For a small indoor quadcopter: the propeller that turns anticlockwise, seen from above. 200,000 a year.

It must lift 0.4 N at 4,300 rpm with no more than 7.5 mN m, and survive striking furniture. The neighbouring rotors' axes are 164 mm away.

The drive is a sleeve whose top face, on the axis, is the datum. The sleeve is 4.2 mm across there and 4.5 mm at its foot, 11.3 mm down. Two flats, 3.4 mm apart, cover its top 4.6 mm, and a 1.7 mm screw goes into its top. The arm below ends 11.8 mm under the datum.

A trim cap hides the screw. It has a skirt 7.5 mm across and 2 mm long, with a ring 7.7 mm across, 1.4 mm below its rim. It has to snap in, and come off again with a small blade when the propeller is changed.

Lift for little torque calls for a large, slow disc. At 148 mm it leaves 16 mm to the next rotor's tips. I choose polypropylene because it bends in a strike where a stiffer plastic would snap.

There are two blades. The chord is widest, about 21 mm, at a third of the radius, and narrows toward the tip. The pitch falls from about 21° there to 14° near the tip, where the air arrives faster. The edges are 0.7 mm thick so that the long blade fills.

The hub's bore follows the sleeve and its flats with 0.2 mm of play, so the flats carry the torque and the screw only holds the propeller down. A long stem, 6.6 mm across, guides it on the sleeve and ends 2.4 mm above the arm. The recess on top is 7.4 mm wide, with a groove for the cap's ring, and two notches in its rim admit the blade.

CAD program (CadQuery, mm):

```python
"""Propeller B, with z up. The datum, the sleeve's top face, lies at z = 40.6."""

import math
import cadquery as cq

GAP = 0.2  # between mouldings that lie side by side or one in the other
BOSS_DRAFT = 0.7
BLADE = [(4, 3.2, 43.2, -3.6, 40.4, 1.6), (13, 5.2, 43.6, -7.9, 38.6, 1.4), (21, 6.6, 44, -11.8, 36.9, 1.25), (25, 7, 44.2, -12.7, 36.5, 1.2), (31, 7.1, 44.3, -12, 36.9, 1.15),
         (50, 6.2, 44.4, -8.8, 39.3, 1.05), (69, 5.2, 44.4, -5.7, 41.6, 0.95), (72.5, 4.9, 44.3, -5, 42, 0.9), (74, 3.6, 44.1, -3.6, 42.3, 0.9)]
BLADE_CAMBER = 0.05  # as a share of the chord
BLADE_EDGE = 0.7  # so that they fill
PROP_HUB_D, PROP_STEM_D, PROP_Z0, PROP_HUB_Z, PROP_Z1 = 10, 6.6, 31.2, 38.8, 44
PROP_SEAT_Z, PROP_RECESS_D, PROP_RECESS_Z = 40.6, 7.4, 41.8
BEAD_Z, BEAD_H, PRY_W, PRY_DEPTH = 42.6, 0.17, 2, 0.5  # the ring that keeps a cap on, and the notches to lever it off
SCREW_D = 1.7
SLEEVE_D = 4.5
SLEEVE_FLATS = 3.4
SLEEVE_FLAT_Z = 36


def even(rows, count):
    """Rows at even steps, on curves that pass through the given ones and never overshoot them."""
    steps = [math.hypot(b[0] - a[0], 0.7 * max(abs(v - u) for u, v in zip(a[1:], b[1:]))) for a, b in zip(rows, rows[1:])]
    rates = [[(v - u) / h for u, v in zip(a, b)] for a, b, h in zip(rows, rows[1:], steps)]
    slopes = [rates[0], *([2 * p * q / (p + q) if p * q > 0 else 0 for p, q in zip(a, b)] for a, b in zip(rates, rates[1:])), rates[-1]]
    out = []
    for i in range(count):
        s, k = i * sum(steps) / (count - 1), 0
        while k < len(steps) - 1 and s > steps[k]:
            s, k = s - steps[k], k + 1
        t, h = s / steps[k], steps[k]
        out.append([(1 + 2 * t) * (1 - t) ** 2 * a + t * (1 - t) ** 2 * h * p + t * t * (3 - 2 * t) * b + t * t * (t - 1) * h * q
                    for a, b, p, q in zip(rows[k], rows[k + 1], slopes[k], slopes[k + 1])])
    return out


def blade_section(r, y0, z0, y1, z1, thick):
    lead, trail = cq.Vector(r, y0, z0), cq.Vector(r, y1, z1)
    middle = lead + (trail - lead) * 0.42 + cq.Vector(0, 0, BLADE_CAMBER * (y0 - y1))
    up, edge = cq.Vector(0, 0, thick / 2 * (trail - lead).Length / (y0 - y1)), cq.Vector(0, 0, BLADE_EDGE / 2)
    top, bottom = [lead + edge, middle + up, trail + edge], [trail - edge, middle - up, lead - edge]
    return cq.Wire.assembleEdges([
        cq.Edge.makeSpline(top, parameters=[0, 0.42, 1]),
        cq.Edge.makeLine(top[-1], bottom[0]),
        cq.Edge.makeSpline(bottom, parameters=[0, 0.58, 1]),
        cq.Edge.makeLine(bottom[-1], top[0]),
    ])


def blade():
    """One blade along +x, for turning anticlockwise."""
    return cq.Workplane(obj=cq.Solid.makeLoft([blade_section(*row) for row in even(BLADE, 28)]))


def peg(z0, z1, d, draft=BOSS_DRAFT):
    """A drafted hole that is d across at its tip, z1, and wider at its root, z0."""
    root = d / 2 + (z1 - z0) * math.tan(math.radians(draft))
    return cq.Workplane(obj=cq.Solid.makeCone(root, d / 2, z1 - z0, cq.Vector(0, 0, z0)))


def make_propeller_b():
    """Turns anticlockwise, seen from above."""
    hub, stem, recess, bore = PROP_HUB_D / 2, PROP_STEM_D / 2, PROP_RECESS_D / 2, SLEEVE_D + GAP
    prop = (
        cq.Workplane("XZ")
        .polyline([(0, PROP_Z0), (stem - 0.25, PROP_Z0), (stem - 0.1, PROP_Z0 + 0.2), (stem, PROP_HUB_Z), (hub - 0.5, PROP_HUB_Z + 0.2),
                   (hub - 0.15, PROP_HUB_Z + 0.6), (hub, PROP_Z1), (0, PROP_Z1)])
        .close()
        .revolve(360, (0, 0, 0), (0, 1, 0))
    )
    one = blade()
    prop = prop.union(one).union(one.rotate((0, 0, 0), (0, 0, 1), 180))

    # the sleeve's bore, with a drafted flat on either side
    flat_x, flat_z0, flat_z1 = (SLEEVE_FLATS + GAP) / 2, SLEEVE_FLAT_Z + 0.2, PROP_SEAT_Z + 1
    more = (flat_z1 - flat_z0) * math.tan(math.radians(BOSS_DRAFT))
    flat = (
        cq.Workplane("XZ")
        .polyline([(flat_x, flat_z0), (flat_x + 2, flat_z0), (flat_x + 2, flat_z1), (flat_x - more, flat_z1)])
        .close()
        .extrude(3, both=True)
    )
    prop = prop.cut(peg(PROP_Z0 - 1, PROP_SEAT_Z, bore - 0.26).cut(flat).cut(flat.mirror("YZ")))
    prop = prop.cut(peg(PROP_Z0 - 0.1, PROP_Z0 + 0.3, bore - 0.2, 30))

    screw_hole = cq.Workplane("XY", origin=(0, 0, PROP_HUB_Z)).circle((SCREW_D + 0.2) / 2).extrude(PROP_Z1 - PROP_HUB_Z)
    pry_notch = cq.Workplane("XY", origin=(0, 0, PROP_Z1 - PRY_DEPTH)).rect(PRY_W, 2 * PROP_HUB_D).extrude(PRY_DEPTH + 1)
    prop = prop.cut(screw_hole).cut(pry_notch)

    # the cap's recess, with the groove for its ring
    cap_recess = (
        cq.Workplane("XZ")
        .polyline([(0, PROP_RECESS_Z), (recess, PROP_RECESS_Z), (recess, BEAD_Z - 0.55), (recess + BEAD_H, BEAD_Z - 0.25),
                   (recess + BEAD_H, BEAD_Z + 0.15), (recess, BEAD_Z + 0.45), (recess, PROP_Z1 + 1), (0, PROP_Z1 + 1)])
        .close()
        .revolve(360, (0, 0, 0), (0, 1, 0))
    )
    return prop.cut(cap_recess)


result = make_propeller_b()
```
